This is the middle of an enclosed servo motor. It grips the stator and sheds about 110 W of copper loss. Sizes in mm from the front end face, on the shaft's axis; Y is up.

- Front shield at 0: spigot 121.94 × 7. Rear shield at 99: spigot 119.94 × 7. Each carries a 1.5 O-ring.
- Stator core: 122.2 (−0.03/+0.08) across, from 22 to 72, entered from the front; holds 21.5 N m at 105 °C.
- M5 screws at both ends at (35, 59), (−59, 35), (−35, −59), (59, −35), reaching up to 13 deep.
- Rear dowel 3 m6 at (−35, 56), 6 deep.
- Flat top 65 above the axis: grommet for a 10 hole at 85.6; M4 at 75, and at 84, 12 to either side.
- Nameplate 38 × 24 on the −X side.
- M8 cap screws pass the corners at radius 72.5.
- 20,000 a year.

The core must stay gripped when the aluminium has outgrown it. In a 122 H7 bore it is at least 0.13 mm tight cold. At 105 °C it loses 122 × 85 × 11×10⁻⁶ = 0.114 mm, which leaves about 0.016 mm.

6063-T6 is extruded with a 118 mm bore and 28 lengthwise grooves for cooling, then sawn to 99 mm. The grooves are 3.2 mm wide and mostly 4.5 mm deep. At that depth they would cut into the M5 threads, so the two over each screw are only 2 mm deep. The middle of each side stays smooth for the nameplate.

The corners fall back to a 128 mm tube, 8.5 mm from the M8 centres. The bore is 122 mm down to a shoulder at 72 mm, which stops the core, and 120 mm beyond. Both mouths open at 20° over 1.5 mm, so the O-rings slide in uncut. The dowel's hole is 2.98 mm, to stay tight when warm.

The part in FreeCAD (millimetres):

```python
"""Housing. z = 0 is its front end face; GROMMET_X, EARTH_X, BOX_X and CORE_X count from the motor's mounting face, FLANGE_T ahead of it."""

import FreeCAD as App
import Part
from FreeCAD import Vector
from math import radians, sqrt, tan

FRAME = 130
ARM = 84                        # width of the housing's four flats
TUBE_D = 128                    # its outside in the corner reliefs
RELIEF_R = 5
EDGE_R = 1
TIE_OUT, TIE_ACROSS = 59, 35    # the shields' screws stand like the sails of a windmill
TIES = [(TIE_ACROSS, TIE_OUT), (-TIE_OUT, TIE_ACROSS), (-TIE_ACROSS, -TIE_OUT), (TIE_OUT, -TIE_ACROSS)]
PITCH = {3: 0.5, 4: 0.7, 5: 0.8, 6: 1}
FLANGE_T = 14
HOUSING_L = 99
GROOVE_W, GROOVE_FIRST, GROOVE_PITCH = 3.2, 22.5, 5
GROOVE_DEEP, GROOVE_SHALLOW = 4.5, 2               # shallow over the screws
STATOR_D, REAR_BORE, RAW_BORE = 122, 120, 118
MOUTH_L, MOUTH_ANGLE = 1.5, 20                     # lead-in for the O-rings
TIE_TAP = 15
GROMMET_X = 99.6
GROMMET_HOLE = 10
PIN_AT = (-35, 56)
PIN_D = 3
PIN_IN = 6
PIN_SEAT = PIN_D - 0.02         # reamed under size, so that the m6 dowel stays tight in warm aluminium
EARTH_X = 89
BOX_X = 98
BOX_SCREW_Y = 12
BOX_SCREWS = [(0, -BOX_SCREW_Y), (0, BOX_SCREW_Y)]
CORE_X, SHEET_T, SHEETS = 36, 0.5, 100
CORE_L = SHEET_T * SHEETS

ORIGIN = Vector(0, 0, 0)
X_AXIS = Vector(1, 0, 0)
Z_AXIS = Vector(0, 0, 1)


def section(*points):
    """Half a section (r, z), to revolve about z."""
    corners = [Vector(r, 0, z) for r, z in points]
    return Part.Face(Part.makePolygon(corners + corners[:1]))


def tapped_hole(d, depth):
    """A blind tapped hole that goes down from z = 0: thread, core drill, drill point."""
    core, drilled = (d - PITCH[d]) / 2, depth + 3 * PITCH[d]
    half = section((0, 0), (d / 2, 0), (d / 2, -depth), (core, -depth), (core, -drilled), (0, -drilled - core / tan(radians(59))))
    return half.revolve(ORIGIN, Z_AXIS, 360)


def line(start, end):
    return Part.LineSegment(start, end).toShape()


def arc(centre, start, end):
    """The shorter arc about centre from start to end."""
    radius = (start - centre).Length
    towards = (start - centre) + (end - centre)
    middle = centre + towards * (radius / towards.Length)
    return Part.Arc(start, middle, end).toShape()


def frame_corners():
    """The outline that housing and rear shield share: four flats, and the tube between them."""
    out, half = FRAME / 2, ARM / 2
    # centre of the relief's fillet, tangent to the flat's flank and to the tube
    y = half + RELIEF_R
    x = sqrt((TUBE_D / 2 + RELIEF_R) ** 2 - y ** 2)
    on_tube = TUBE_D / 2 / (TUBE_D / 2 + RELIEF_R)
    tube_start = Vector(x, y, 0) * on_tube
    tube_end = Vector(y, x, 0) * on_tube

    quarter = [
        line(Vector(out, EDGE_R - half, 0), Vector(out, half - EDGE_R, 0)),
        arc(Vector(out - EDGE_R, half - EDGE_R, 0), Vector(out, half - EDGE_R, 0), Vector(out - EDGE_R, half, 0)),
        line(Vector(out - EDGE_R, half, 0), Vector(x, half, 0)),
        arc(Vector(x, y, 0), Vector(x, half, 0), tube_start),
        arc(ORIGIN, tube_start, tube_end),
        arc(Vector(y, x, 0), tube_end, Vector(half, x, 0)),
        line(Vector(half, x, 0), Vector(half, out - EDGE_R, 0)),
        arc(Vector(half - EDGE_R, out - EDGE_R, 0), Vector(half, out - EDGE_R, 0), Vector(half - EDGE_R, out, 0)),
    ]
    edges = [edge.rotated(ORIGIN, Z_AXIS, 90 * side) for side in range(4) for edge in quarter]
    return Part.Face(Part.Wire(edges))


def housing_extrusion():
    """The extrusion: four grooves at each edge of the sides, three on top and bottom."""
    cuts = [Part.makeCylinder(RAW_BORE / 2, HOUSING_L)]
    for side in range(4):
        for k in range(0 if side % 2 else 1, 4):
            for way in (-1, 1):
                across = way * (GROOVE_FIRST + k * GROOVE_PITCH)
                depth = GROOVE_SHALLOW if abs(across - TIE_ACROSS) < GROOVE_PITCH else GROOVE_DEEP
                groove = Part.makeBox(GROOVE_W, 2 * depth, HOUSING_L, Vector(across - GROOVE_W / 2, FRAME / 2 - depth, 0))
                groove = groove.makeFillet(0.5, [e for e in groove.Edges if abs(e.Length - HOUSING_L) < 1e-3])
                cuts.append(groove.rotated(ORIGIN, Z_AXIS, 90 * side))
    return frame_corners().extrude(Vector(0, 0, HOUSING_L)).cut(cuts)


def housing_mouth(bore, face, way):
    """The lead-in (r, z) for a spigot with its O-ring."""
    return [(bore / 2 + MOUTH_L * tan(radians(MOUTH_ANGLE)), face), (bore / 2, face + way * MOUTH_L)]


STATOR_STOP = CORE_X + CORE_L - FLANGE_T
FRONT_BORE = [*housing_mouth(STATOR_D, 0, 1), (STATOR_D / 2, STATOR_STOP), (REAR_BORE / 2, STATOR_STOP)]
REAR_MOUTH = housing_mouth(REAR_BORE, HOUSING_L, -1)
TOP_TAPS = [(EARTH_X, 0), *[(BOX_X + x, y) for x, y in BOX_SCREWS]]    # M4: place along the shaft from the mounting face, and across it

part = housing_extrusion()
bore = section((0, 0), *FRONT_BORE, *REAR_MOUTH[::-1], (0, HOUSING_L))
part = part.cut(bore.revolve(ORIGIN, Z_AXIS, 360))

rear_tap = tapped_hole(5, TIE_TAP)
front_tap = rear_tap.rotated(ORIGIN, X_AXIS, 180)
holes = [front_tap.translated(Vector(x, y, 0)) for x, y in TIES]
holes += [rear_tap.translated(Vector(x, y, HOUSING_L)) for x, y in TIES]
holes.append(Part.makeCylinder(PIN_SEAT / 2, PIN_IN + 1, Vector(*PIN_AT, HOUSING_L), Vector(0, 0, -1)))
for along, across, radius in [(GROMMET_X, 0, GROMMET_HOLE / 2), *[(x, y, 2) for x, y in TOP_TAPS]]:
    holes.append(Part.makeCylinder(radius, 10, Vector(across, FRAME / 2, along - FLANGE_T), Vector(0, -1, 0)))
part = part.cut(holes)

result = part
Part.show(result)
```
